- Upper flange of a welded pedestal; a machine column is bolted to it. 40 a year.
- Datum: the column's centre. Below, four 10 mm walls form a box of 1,000 (x) by 900 (y), outside.
- Above lies the column's own flange, 25 thick, with clearance holes for M20 at x ±110, ±330, ±540 on y ±497, and at y 0, ±245 on x ±547.
- Moment from the boom: 47 kN·m, tipping toward -y. Bolts are driven from above, and one fitter must be able to tighten them alone.
- The column must be squared to the track at assembly and then keep its place, also after being taken off.
- Cables, hoses and a fitter's arm pass up through the middle.

One fitter can't hold nuts below while turning bolts above, so the flange carries the threads itself. A 25 mm S355 plate gives M20 a thread of 1.25 diameters.

Tipping about the front edge, the six rear bolts have a lever of 497 + 540 = 1,037: 47,000 / 1.037 / 6 = 7.6 kN each. They sit 47 outside the wall, so a strip 210 wide sees 7,600 × 47 / (210 × 25² / 6) = 16 MPa. The thickness is set by the thread, not by bending.

The outline is 1,180 × 1,080, which leaves 43 beyond the bolt lines. A window of 880 × 780 with 80 mm corners opens the middle and leaves a ledge 50 wide inside the walls for the weld.

Two 16 mm dowel holes at opposite corners, (547, 410) and (-547, -410), are reamed through both flanges once the column stands square. Profile and window are laser cut. The eighteen thread holes are drilled 17.5 and tapped, since a laser leaves a tapered, hardened wall in 25 mm plate. The dowel holes are left out until the column stands square, then drilled 15.75 through both flanges and reamed.

The model, in OpenSCAD:

```openscad
// Pedestal flange.

$fn = 96;

PLATE = 25;  // thickness
FLANGE_X = 590;
FLANGE_Y = 540;
SEAT_BOLTS = [
    for (x = [-540, -330, -110, 110, 330, 540], s = [-1, 1]) [x, s * 497],
    for (y = [-245, 0, 245], s = [-1, 1]) [s * 547, y]
];
FRAME_DOWEL = 16;
SEAT_DOWELS = [[547, 410], [-547, -410]];  // reamed through both flanges once the axes are squared
hole = 20;

// A rectangle, its corners rounded.
module rect(x0, x1, y0, y1, radius) {
    offset(r = radius)
        translate([x0 + radius, y0 + radius])
            square([x1 - x0 - 2 * radius, y1 - y0 - 2 * radius]);
}

module holes(d, points) {
    for (p = points)
        translate(p) circle(d = d);
}

linear_extrude(height = PLATE)
    difference() {
        rect(-FLANGE_X, FLANGE_X, -FLANGE_Y, FLANGE_Y, 10);
        rect(-440, 440, -390, 390, 80);
        holes(hole, SEAT_BOLTS);
        holes(FRAME_DOWEL, SEAT_DOWELS);
    }
```
